We need the body of a KF40 vacuum centring ring, 5,000 a year. It aligns two flanges, stops them at a fixed gap, and carries an O-ring outside and a debris screen inside.

Datum: the axis and the mid-plane between the flanges.

- Flange faces stop at ±1.95 mm. Each has a recess 41.2 mm across and 2.5 mm deep. ISO 2861 asks for a 41 +0/−0.1 mm locating diameter and 8 ±0.1 mm overall.
- O-ring, centred on the mid-plane: 42.5 mm bore, 5.3 mm cord, free. A 42 × 5 mm spare must fit too. Both go on by hand and must stay on.
- Screen: 304 wire disc, 39.6 mm across, flat and 0.18 mm thick outside 36.2 mm. Its underside lies on the mid-plane. It stays in for good, lapped at least 0.8 mm, with at least 36 mm clear.

Loads: both flange faces clamped hard onto it, and 1 bar across a clogged screen. It sees vacuum, oil mist and 200 °C bakes.

The screen decides the material: 304 resistance welds to 304 wire, and it stands the bakes and oil mist. I turn the ring from thick-walled tube, with lips, web, seat and bores in one chucking so that they run true.

The web is 3.9 mm thick and stops the flanges; 2.05 mm lips clear the recess floors. Round the web, 43.8 mm across, runs a hollow seat with a 43 mm root and 2.65 mm radius. It stretches the O-ring 1.2% and the spare 2.4%, and its 0.4 mm rims hold them. The web's edges are rounded R0.15 to spare the rubber.

Inside, a 40 mm bore meets a 36.8 mm opening at the mid-plane. With the opening's edge broken 0.2 mm, the disc laps 1.2 mm, or 1.0 mm when 0.2 mm off centre. An undercut 0.2 mm deep keeps the ledge flat out to 40 mm, so a disc up to 0.2 mm off centre does not climb a corner radius. Its 15° ramp lets the boring bar in. Between undercut and seat, 1.3 mm of wall remains.

CAD program (FreeCAD, mm):

```python
"""Carrier ring."""

import math

import FreeCAD as App
import Part
from FreeCAD import Vector

CORD_D = 5.3  # ISO 3601-1 section
LIP_D = 41  # ISO 2861 KF40: enters the flange's 41.2 recess
HEIGHT = 8  # ISO 2861 KF40: over both lips
WEB_T = 3.9  # ISO 2861 KF40: the flange faces stop on the web
WEB_D = 43.8
RECESS_D = 40
LEDGE_DEPTH = 4
OPENING_D = 36.8
SEAT_D = 43  # stretches the O-ring by 1.2%, so that it grips, and ISO 2861's 42 x 5 spare by 2.4%
SEAT_R = CORD_D / 2
RIM_R = 0.15  # on the four edges of the web that the O-ring passes over
ROOT_R = 0.1
RELIEF_R = 0.2  # depth and radius of the undercut that keeps the ledge flat right out to the wall
RELIEF_H = 1
RELIEF_RAMP = 15  # degrees
LIP_BREAK = 0.1
OPENING_BREAK = 0.2  # no sharp edge under the wires


def rims(part, diameter):
    """The circular edges of that diameter, from the lowest up."""
    circles = [e for e in part.Edges if isinstance(e.Curve, Part.Circle)]
    circles = [e for e in circles if math.isclose(e.Curve.Radius, diameter / 2, abs_tol=1e-6)]
    return sorted(circles, key=lambda e: e.CenterOfMass.z)


# Lips and web
ring = Part.makeCylinder(LIP_D / 2, HEIGHT, Vector(0, 0, -HEIGHT / 2))
ring = ring.fuse(Part.makeCylinder(WEB_D / 2, WEB_T, Vector(0, 0, -WEB_T / 2))).removeSplitter()

# Hollow seat for the O-ring
ring = ring.cut(Part.makeTorus(SEAT_D / 2 + SEAT_R, SEAT_R))

# Stepped bore, whose ledge carries the screen
ledge_z = HEIGHT / 2 - LEDGE_DEPTH
ring = ring.cut(Part.makeCylinder(OPENING_D / 2, HEIGHT, Vector(0, 0, -HEIGHT / 2)))
ring = ring.cut(Part.makeCylinder(RECESS_D / 2, LEDGE_DEPTH, Vector(0, 0, ledge_z)))

# Undercut at the foot of the wall
wall_r = RECESS_D / 2
ramp_z = ledge_z + RELIEF_H - RELIEF_R / math.tan(math.radians(RELIEF_RAMP))
profile = Part.makePolygon([
    Vector(wall_r, 0, ledge_z),
    Vector(wall_r, 0, ledge_z + RELIEF_H),
    Vector(wall_r + RELIEF_R, 0, ramp_z),
    Vector(wall_r + RELIEF_R, 0, ledge_z),
    Vector(wall_r, 0, ledge_z),
])
relief = Part.Face(profile).revolve(Vector(0, 0, 0), Vector(0, 0, 1), 360)
ring = ring.cut(relief).removeSplitter()

# Round inside corners, rounded and broken outside edges
ring = ring.makeFillet(RELIEF_R, rims(ring, RECESS_D + 2 * RELIEF_R)[:1])
ring = ring.makeFillet(ROOT_R, rims(ring, LIP_D)[1:-1])
ring = ring.makeFillet(RIM_R, rims(ring, WEB_D))
ring = ring.makeChamfer(LIP_BREAK, [rims(ring, LIP_D)[0], rims(ring, LIP_D)[-1], rims(ring, RECESS_D)[-1]])
ring = ring.makeChamfer(OPENING_BREAK, rims(ring, OPENING_D))

result = ring
Part.show(result)
```
